A ball nut drives a hollow rod through this part, which also guides both in an 80 mm bore. Datum is the front face of the nut's flange. The flange is 62 mm in diameter, 10 mm thick, with flats 48 mm apart and six M6 screws on a 51 mm circle, at 0, 45, 135, 180, 225 and 315°, where the flats face 90 and 270°; the nut's body is 40 mm in diameter, 53 mm long, with a grease hole at 9 mm, on the 270° side. The rod seats at 62 mm, with a 38 mm pilot bore and an M36 × 2 thread. A 25 mm screw passes through. Beyond 36 mm everything must enter a 52 mm hole and, past the end of the stroke, the rod's 50 mm bush behind it. Guide strips are 9.8 × 1.55 mm; a magnet band is 6 mm wide. Peak force is 15.9 kN either way at 267 mm/s, and air must get past. 120 a year.

All its fits are round and share one axis, so I turn it from 6061-T6, which keeps the moving mass low.

A 40 H7 socket takes the nut, held by six M6 threads 15 mm deep. Ahead of the 78.6 mm body, a 49 mm nose covers the rest of the nut and ends in a pilot and an M36 × 2 stud. The stud's 27 mm bore clears the screw by 1 mm a side. Its thinnest ring, 33 over 27 mm, has 283 mm², so 15.9 kN gives 56 MPa.

A 9 mm skirt reaches back over the nut's flange. It carries the rear guide strip, which spreads the two strips over 32 mm without a longer body.

One groove takes the magnet band. Another, with a 3 mm hole at 9 mm, leads grease to the nut. A 5 mm hole through the body lets air past beside the flange's flats, and a 3 mm hole in the nose vents the hollow rod.

The part in build123d (millimetres):

```python
"""Piston."""

import math
from build123d import *

BARREL_BORE = 80
ROD_THREAD_D = 36
ROD_PITCH = 2
ROD_PILOT_D = 38
ROD_PILOT_L = 6
ROD_STUD_L = 36
NUT_D = 40
NUT_L = 63
NUT_FLANGE_T = 10
NUT_PCD = 51
NUT_ANGLES = (0, 45, 135, 180, 225, 315)
PISTON_D, PISTON_L, PISTON_NOSE_D, PISTON_NOSE_L, PISTON_BORE, PISTON_TAP_L = 78.6, 36, 49, 26, 27, 15
SKIRT_L, SKIRT_BORE = 9, 63  # the piston's skirt carries the rear band over the nut's flange
VENT_D, AIR_HOLE_D, AIR_HOLE_Y = 3, 5, 28.5  # let the air in and out of the hollow rod, and through the piston
BAND_GROOVES, GREASE_GROOVE, MAGNET_GROOVE = ((76.8, -7, 10), (76.8, 15, 10)), (74, 6, 6), (70, 28, 6)  # root diameter, from, wide
GREASE_D = 3  # from the piston's groove into the nut
CHAMFER = 0.5
SPIGOT_PLAY = 0.02
ROD_SEAT = PISTON_L + PISTON_NOSE_L
GREASE_Z = GREASE_GROOVE[1] + GREASE_GROOVE[2] / 2
METRIC = {4: (0.7, 3.3, 4.5), 5: (0.8, 4.2, 5.5), 6: (1, 5, 6.6), 8: (1.25, 6.8, 9), 10: (1.5, 8.5, 11)}
LOW = (Align.CENTER, Align.CENTER, Align.MIN)


def polar(radius, angle):
    return radius * math.cos(math.radians(angle)), radius * math.sin(math.radians(angle))


def half_section(points):
    """The sketch of a turned piece, from (diameter, z) points."""
    with BuildSketch(Plane.XZ) as section:
        Polygon(*[(d / 2, z) for d, z in points], align=None)
    return section.sketch


def tapped_hole(size, depth):
    """A blind thread down from z = 0, with its tap drill three pitches deeper."""
    pitch, core, _ = METRIC[size]
    with BuildPart() as hole:
        revolve(half_section([(0, 0), (size, 0), (size, -depth), (core, -depth), (core, -depth - 3 * pitch), (0, -depth - 3 * pitch - 0.3 * core)]), Axis.Z)
    return hole.part


def ring(outside, inside, height):
    with BuildPart() as part:
        Cylinder(outside / 2, height, align=LOW)
        Hole(inside / 2)
    return part.part


ROD_RELIEF_D, ROD_LEAD, STUD_PILOT_D = ROD_THREAD_D - 3, 1.5, ROD_PILOT_D - SPIGOT_PLAY
STUD_THREAD_FROM = ROD_PILOT_L + 2 * ROD_PITCH


def rod_stud(seat):
    """The outline of an M36 x 2 stud with its pilot and relief, from the shoulder outward."""
    stud = [(STUD_PILOT_D, 0), (STUD_PILOT_D, ROD_PILOT_L - CHAMFER), (STUD_PILOT_D - 2 * CHAMFER, ROD_PILOT_L), (ROD_RELIEF_D, ROD_PILOT_L), (ROD_RELIEF_D, STUD_THREAD_FROM),
            (ROD_THREAD_D, STUD_THREAD_FROM), (ROD_THREAD_D, ROD_STUD_L - ROD_LEAD), (ROD_THREAD_D - 2 * ROD_LEAD, ROD_STUD_L)]
    return [(d, seat + z) for d, z in stud]


NUT_HOLES = [polar(NUT_PCD / 2, a) for a in NUT_ANGLES]
PISTON_SOCKET_L = NUT_L - NUT_FLANGE_T + VENT_D
VENT_Z = PISTON_SOCKET_L - VENT_D / 2 - CHAMFER
PISTON_GROOVES = (*BAND_GROOVES, GREASE_GROOVE, MAGNET_GROOVE)

with BuildPart() as piston:
    revolve(half_section([(NUT_D, CHAMFER), (NUT_D + 2 * CHAMFER, 0), (SKIRT_BORE, 0), (SKIRT_BORE, CHAMFER - SKIRT_L), (SKIRT_BORE + 2 * CHAMFER, -SKIRT_L),
                          (PISTON_D - 2 * CHAMFER, -SKIRT_L), (PISTON_D, CHAMFER - SKIRT_L), (PISTON_D, PISTON_L - CHAMFER), (PISTON_D - 2 * CHAMFER, PISTON_L),
                          (PISTON_NOSE_D, PISTON_L), (PISTON_NOSE_D, ROD_SEAT), *rod_stud(ROD_SEAT), (PISTON_BORE, ROD_SEAT + ROD_STUD_L), (PISTON_BORE, PISTON_SOCKET_L), (NUT_D, PISTON_SOCKET_L)]), Axis.Z)
    for root, start, wide in PISTON_GROOVES:
        with Locations((0, 0, start)):
            add(ring(BARREL_BORE, root, wide), mode=Mode.SUBTRACT)
    with Locations(Rot(180, 0, 0)), Locations(*NUT_HOLES):
        add(tapped_hole(6, PISTON_TAP_L), mode=Mode.SUBTRACT)
    with Locations((0, AIR_HOLE_Y, PISTON_L)):
        Hole(AIR_HOLE_D / 2)
    for size, z in ((GREASE_D, GREASE_Z), (VENT_D, VENT_Z)):
        with Locations(Location((0, -PISTON_D / 2, z), (90, 0, 0))):
            Hole(size / 2, PISTON_D / 2)

result = piston.part
```
